A dive watch's timing ring must step round in 60 clicks, counterclockwise only. This part makes the clicks and blocks the other direction. 1,500 a year, in grease and some salt water.

Datum: the case's top face and the watch's axis.

- It lies in a groove in that face, from radius 15.1 to 17.6 and 0.7 deep. The groove's centreline runs from 14° to 346°, and its ends are round.
- The ring's underside floats 0.05 above the face, with 0.05 of play up and down. It has 60 gaps at 6°, open from the bore out to radius 16.8 and 0.35 deep. Each gap has a floor 1 mm wide, a steep face on its counterclockwise side and a 45° ramp on the other.

Fingers turn the ring with up to 0.12 N m either way. The push up on the ring should be even all round.

Steps and stop can come from one strip: an open ring with tongues that rise into the gaps. Hard 301 strip, 0.3 thick, is laser-cut and bent.

The ring fills the groove from 15.3 to 17.55. Its round ends bear on the groove's ends, so it can't turn and needs no fixing.

Three tongues at 120° push evenly, and since 60 divides by three they all click together. Each is 0.8 wide and 8 long, slit free along the inner edge. It is bent up 3.5° at the root and another 11° near the tip, so the tip stands about 0.35 into a gap. Passing a land strains it 1.5 × 0.3 × 0.35/8² = 0.25%, before any preload bent in. Hard 301 springs back from that.

Backward, 0.12 N m at radius 15.7 is 7.6 N, or 2.5 N along each tongue. Bends have a 1.2 radius, four thicknesses, so that hard strip doesn't crack.

The part in OpenSCAD (millimetres):

```openscad
// Click spring. z = 0 is its underside, on the groove's floor, 0.7 below the case's top face.

$fn = 96;
eps = 0.01;

TRACK_END = 14;

// it lies against its groove's outer wall and both ends
CLICK_T = 0.3;
CLICK_IN = 15.3;
CLICK_OUT = 17.55;
CLICK_BEND_R = 1.2;

TONGUES = [84, 204, 324];
TONGUE_W = 0.8;
TONGUE_SLIT = 0.4;
TONGUE_L = 8;
TIP_L = 1.6;
TONGUE_RISE = 3.5; // degrees
TIP_RISE = 11;

slit_r = CLICK_IN + TONGUE_W + TONGUE_SLIT / 2;
slope = TONGUE_RISE + TIP_RISE;
knee = (TONGUE_L - TIP_L) * tan(TONGUE_RISE);
tip = knee + TIP_L * tan(slope);
root = -TONGUE_L - 0.2;

function at(radius, angle) = radius * [cos(angle), sin(angle)];

function reversed(points) = [for (i = [len(points) - 1 : -1 : 0]) points[i]];

// An arc's points, without its last one.
function arc(centre, radius, start, end, steps) =
    [for (i = [0 : steps - 1]) centre + at(radius, start + (end - start) * i / steps)];

// A round-ended slot along an arc about the origin.
module slot_arc(r, width, start, end) {
    steps = ceil(end - start);
    polygon(concat(
        arc([0, 0], r + width / 2, start, end, steps),
        arc(at(r, end), width / 2, end, end + 180, $fn / 2),
        arc([0, 0], r - width / 2, end, start, steps),
        arc(at(r, start), width / 2, start + 180, start + 360, $fn / 2)
    ));
}

// An open ring that fills the case's groove, with the tongues slit free along its inner edge.
module click_blank() {
    span = TONGUE_L / CLICK_IN * 180 / PI + 4;
    difference() {
        slot_arc((CLICK_IN + CLICK_OUT) / 2, CLICK_OUT - CLICK_IN, TRACK_END - 0.2, 360.2 - TRACK_END);
        for (turn = TONGUES) {
            slot_arc(slit_r, TONGUE_SLIT, turn - span, turn + 0.5);
            rotate(turn)
                translate([slit_r - 2, -0.05])
                    square([2, TONGUE_SLIT + 0.2]);
        }
    }
}

// A bend's arc, at a height above the tongue's underside.
function bend(corner, before, after, height, steps = 6) =
    let (
        r = CLICK_BEND_R + CLICK_T,
        reach = r * tan((after - before) / 2),
        centre = corner - at(reach, before) + at(r, before + 90)
    )
    [for (i = [0 : steps]) centre + at(r - height, before + (after - before) * i / steps - 90)];

// over one tongue
module room() {
    intersection() {
        translate([0, root, -1])
            cube([CLICK_OUT, -root, 3]);
        translate([0, 0, -2])
            cylinder(r = slit_r, h = 5);
    }
}

// bent up at its root, and again at its tip
module tongue() {
    intersection() {
        rotate([90, 0, 90])
            linear_extrude(CLICK_OUT)
                polygon(concat(
                    [[root - eps, 0]],
                    bend([-TONGUE_L, 0], 0, TONGUE_RISE, 0),
                    bend([-TIP_L, knee], TONGUE_RISE, slope, 0),
                    [[0, tip], [-CLICK_T * sin(slope), tip + CLICK_T * cos(slope)]],
                    reversed(bend([-TIP_L, knee], TONGUE_RISE, slope, CLICK_T)),
                    reversed(bend([-TONGUE_L, 0], 0, TONGUE_RISE, CLICK_T)),
                    [[root - eps, CLICK_T]]
                ));
        translate([0, 0, -1])
            cylinder(r = slit_r, h = 3);
    }
}

module spring() {
    intersection() {
        translate([0, 0, -1])
            linear_extrude(3)
                click_blank();
        union() {
            difference() {
                cylinder(r = CLICK_OUT + 1, h = CLICK_T);
                for (turn = TONGUES)
                    rotate(turn) room();
            }
            for (turn = TONGUES)
                rotate(turn) tongue();
        }
    }
}

spring();
```
